- This rail locates a plug-in box on its busway and is the first earth contact to make and the last to break. It carries no weight.
- Datum: the rail's front face at the level of the box's roof, mid-length; x right, y back, z up.
- The busway's sprung earth jaw takes a 4 mm thickness behind the front face.
- Phase blades stand 18.5 mm above the roof; earth must lead them by 2 mm.
- Two M5 pan-head screws go down through the rail and the painted roof at x ±60, y 10. Their heads are 9.5 mm across and 3.7 mm high. One also holds the ring lug of a 6 mm² earth lead.
- Two steel hooks, 4 mm thick, rise through the roof at x −3.5 and 48. Their shanks slide between y 5 and y 17, with 0.3 mm of play to either side.
- A lip of the busway starts at y 14.8, its top at z 4.5.
- Yearly need: 3,000, used indoors.

The shape is one constant angle with a few cuts, so I extrude it in 6063-T6 and saw it to 156 mm. The upright is 4 mm thick for the jaw and 20.5 mm high, which gives earth its 2 mm lead over the blades.

The foot is 20 mm deep and 2 mm thick, with 5.5 mm holes for the screws. The hooks would strike it, so two 10 mm wide ways are milled in from its rear edge. They end 0.1 mm behind the upright, whose full section stays whole. Their front ends are round. In ways 6 mm wide, a hook drawn forward to y 5 would have only 0.1 mm left at its corners, and its 0.3 mm of sideways play could make it strike there. The 10 mm ways leave the corners 0.3 mm even with that play.

Pan heads on the screws would not safely clear the busway's lip. They would reach y 14.75, 0.05 mm short of it, and the 0.25 mm play in the holes could carry them 0.2 mm into it, which would jam the box on its way in. I therefore ask the box's designer for M5 cheese-head screws instead. Their heads are 8.5 mm across and stay 0.3 mm clear even with that play. They fit the same holes.

Corners are rounded to 0.8 mm, which also eases entry into the jaw. Bare aluminium grows an insulating oxide. The rail is therefore nickel plated, 12 µm thick, so that jaw and screw heads meet a conducting face. The roof is painted, so the earth path runs through the screw that holds the ring lug.

CAD program (OpenSCAD, mm):

```openscad
// Rear rail.

$fn = 96;

eps = 0.01;

SIDES = [-1, 1];
RAIL_X = -10.5;
RAIL_Y = 65;
RAIL_L = 156;
RAIL_H = 20.5;
RAIL_T = 4;
RAIL_FOOT = 20;
RAIL_FOOT_T = 2;
RAIL_R = 0.8;
RAIL_SECTION = [
    [0, 0], [RAIL_FOOT, 0], [RAIL_FOOT, RAIL_FOOT_T],
    [RAIL_T, RAIL_FOOT_T], [RAIL_T, RAIL_H], [0, RAIL_H]
];
FIXING_X = 60;
FIXING_D = 5.5;
RAIL_SCREW_Y = 75;
BARS_X = [-14, 37.5];
BAR_T = 4;
WAY_END = RAIL_T + 0.1;
WAY_W = BAR_T + 6;  // the round front ends must clear the hooks' corners

// An outline with its outer and inner corners rounded.
module rounded(points, r) {
    offset(r = -r) offset(delta = r)
        offset(r = r) offset(delta = -r)
            polygon(points);
}

// A slot along y, starting at y = 0.
module slot(length, width) {
    hull()
        for (y = [width / 2, length - width / 2])
            translate([0, y]) circle(d = width);
}

difference() {
    rotate([90, 0, 90])
        linear_extrude(RAIL_L, center = true)
            rounded(RAIL_SECTION, RAIL_R);

    // ways for the hooks
    for (x = BARS_X)
        translate([x - RAIL_X, WAY_END, -eps])
            linear_extrude(RAIL_FOOT_T + 1 + eps)
                slot(RAIL_FOOT + WAY_W / 2, WAY_W);  // full width at the rear edge

    for (s = SIDES)
        translate([s * FIXING_X, RAIL_SCREW_Y - RAIL_Y, -eps])
            cylinder(d = FIXING_D, h = RAIL_FOOT_T + 2 * eps);
}
```
